- Grips the edge of a bare circuit board, 1.6 mm thick, and keeps it from lifting as it crosses a solder wave.
- Datum: height from the board's underside, depth from the front face of a chain tab toward the board.
- Tab: 18 wide, 1.3 thick, top at height 74, with a 4.5 mm hole at 69.5. Tabs follow every 57 mm.
- Board edge: depth 8.5.
- Guide rail: a wall 0.25 behind the datum face from height 38 to 54, and a lip 1.05 before it from 69 to 76. They stop the finger tipping.
- Below the board, wash cups leave 4 mm and the nozzles, with the solder pot raised to its limit, at least 3.
- A 400 g board rests on about eight fingers, 0.5 N each. A jam may bend one, so it must come off by hand without opening the chain.
- The tip dips into tin-silver-copper at 260 to 270 °C, then flux and alcohol.
- 80 per machine, 9,600 a year.

Molten tin dissolves bare stainless steel, so the finger is titanium. At 9,600 a year a progressive die pays, and it forms groove, hooks and catch from one strip. Grade 2 titanium this thin needs an inside radius of two thicknesses, 1.6 mm; at 0.8 mm, half of that, it may crack. So all bends but the hooks' have 1.6 mm. The hooks must stay at 0.8 mm to fit the tab, so above height 72 the strip is milled to 0.4 mm, from its outer face, before it enters the die. There a board's load bends it to only 0.5 x 8.5 / (12 x 0.4² / 6) = 13 MPa.

Up to the milling at height 72, the 0.8 mm strip leaves 0.25 mm of play behind the rail's lip, which so holds it over 3 mm. Below the rail it slants out to a 90° groove centred 0.8 mm above the board's underside. Its bend touches both corners of a 1.6 mm edge and leaves 0.2 mm behind the middle, so the board can neither drop nor float up. The lower lip reaches 2.2 mm under the board, clear of cups and nozzles.

The body is 32 mm wide, split into two 10 mm prongs below, and narrows to the tab's 18 mm above.

Two hooks, each 6 mm wide, hang over the tab and carry the load. Between them a 3 mm tongue springs a 0.7 mm barb into the tab's hole, which stops the finger lifting. Pressing the barb back frees it. Over 22.8 mm that bends the tongue to 3 x 105,000 x 0.7 x 0.8 / (2 x 22.8²) = 170 MPa, below titanium's 275; a 15 mm tongue would stay bent.

CAD program (CadQuery, mm):

```python
"""Vee finger. The V form: its groove of 90 degrees holds a bare board's edge down on the wave."""

import math
import cadquery as cq

BOARD = (250, 250, 1.6)
GRIP = 45.5  # from a rail's middle to the board's edge
CHAIN_BACK = 37  # from a sprocket's axis to the face of the tabs that carry the fingers
TAB, TAB_HOLE = (18, 1.3, 14), (4.5, 9.5)  # bent attachment: width, thickness, height over the chain's middle; its hole and that hole's height
CHAIN_W = 60
RAIL_TOP = 90
FINGER_T, FINGER_W, FINGER_HEAD, FINGER_TAPER, FINGER_SLOT, FINGER_HOLE = 0.8, 32, TAB[0], (38, 50), (12, 32), (3.3, 41)
FINGER_KNEE, FINGER_LEDGE, HOOK_LEG = 26, 3, 5
TONGUE_W, TONGUE_SLIT, TONGUE_ROOT, BARB = 3, 1.5, 48, (0.7, 2.6)  # the barb's height and length
FINGER_BEND = 2  # inner radius over thickness; titanium grade 2 this thin may crack if it is bent tighter
HOOK_T, MILLED_W = 0.4, 72  # the strip is milled to this thickness above this height, so that the hooks can fit the tab


def beside(path, gap):
    """The path moved to its left by the gap."""
    points = [cq.Vector(*p) for p in path]
    ways = [(b - a).normalized() for a, b in zip(points, points[1:])]
    normals = [cq.Vector(-w.y, w.x) for w in ways]
    moved = []
    for p, m, n in zip(points, normals[:1] + normals, normals + normals[-1:]):
        q = p + (m + n) * (gap / (1 + m.dot(n)))
        moved.append((q.x, q.y))
    return moved


def folded(path, t):
    """Section of a sheet that lies to the left of the path. The inner radius is FINGER_BEND times t."""
    far = beside(path, t)
    outline = cq.Sketch().polygon([*path, *far[::-1], path[0]])
    for k in range(1, len(path) - 1):
        a, b, c = path[k - 1 : k + 2]
        left = (b[0] - a[0]) * (c[1] - b[1]) > (b[1] - a[1]) * (c[0] - b[0])
        for corner, r in ((b, (FINGER_BEND + left) * t), (far[k], (FINGER_BEND + (not left)) * t)):
            outline = outline.reset().vertices(cq.selectors.NearestToPointSelector((*corner, 0))).fillet(r)
    return outline.reset()


def bent(path, t, length):
    """A folded sheet, half of its length to each side of the YZ plane."""
    return cq.Workplane("YZ").placeSketch(folded(path, t)).extrude(length / 2, both=True)


HOOK_W, BARB_W = CHAIN_W + TAB[2] - 0.2, CHAIN_W + TAB_HOLE[1]  # middle of the hooks' bend and of the barb


def clip_on_finger(*tip):
    """Two hooks hang it on a tab of the chain and carry the load. Between them a tongue springs into the tab's hole and keeps it from lifting.
    To change it, the barb is pressed back through the hole at a sprocket, with the guard off."""
    t, (slot, slot_end), (barb, ramp) = FINGER_T, FINGER_SLOT, BARB
    waste = (
        cq.Workplane("XZ")
        .polyline([(FINGER_W / 2, FINGER_TAPER[0]), (FINGER_W / 2, HOOK_W), (FINGER_HEAD / 2, HOOK_W), (FINGER_HEAD / 2, FINGER_TAPER[1])])
        .close()
        .extrude(2, both=True)
        .edges("|Y")
        .edges(cq.selectors.NearestToPointSelector((FINGER_HEAD / 2, 0, FINGER_TAPER[1])))
        .fillet(3)
    )
    hook = (
        cq.Workplane("YZ")
        .moveTo(HOOK_T, HOOK_W)
        .threePointArc((-t, HOOK_W + t + HOOK_T), (-2 * t - HOOK_T, HOOK_W))
        .lineTo(-2 * t - HOOK_T, HOOK_W - HOOK_LEG)
        .lineTo(-2 * t, HOOK_W - HOOK_LEG)
        .lineTo(-2 * t, HOOK_W)
        .threePointArc((-t, HOOK_W + t), (0, HOOK_W))
        .close()
        .extrude(FINGER_HEAD / 2, both=True)
    )
    prongs = cq.Workplane("XY").box(slot, 20, 2 * slot_end).edges("|Y").fillet(slot / 2 - 0.1).translate((0, 9, 0))
    slits = (
        cq.Workplane("XY", origin=(0, -t, TONGUE_ROOT))
        .rect(TONGUE_W + 2 * TONGUE_SLIT, 4 * t)
        .extrude(RAIL_TOP - TONGUE_ROOT)
    )
    tongue = bent([(-barb, BARB_W + ramp / 2), (0, BARB_W - ramp / 2), (0, TONGUE_ROOT)], t, TONGUE_W)
    pilot = cq.Workplane("XZ", origin=(0, 0, FINGER_HOLE[1])).circle(FINGER_HOLE[0] / 2).extrude(2 * t, both=True)
    milled = cq.Workplane("XY", origin=(0, t, MILLED_W)).rect(FINGER_W, 2 * (t - HOOK_T)).extrude(RAIL_TOP - MILLED_W)
    return (
        bent([(0, HOOK_W), (0, FINGER_KNEE), *tip], t, FINGER_W)
        .cut(prongs)  # two prongs
        .cut(waste)
        .cut(waste.mirror("YZ"))
        .cut(milled)  # from the outer face, before the strip is bent
        .union(hook)
        .cut(slits)
        .union(tongue)
        .cut(pilot)  # for the die's pilots
    )


middle, bend = BOARD[2] / 2, FINGER_BEND * FINGER_T
back = GRIP - CHAIN_BACK + math.sqrt(bend**2 - middle**2) - (bend + FINGER_T) * math.sqrt(2)  # the board's corners touch the groove's bend

result = clip_on_finger((back + FINGER_LEDGE, middle + FINGER_LEDGE), (back, middle), (back + FINGER_LEDGE, middle - FINGER_LEDGE))
```
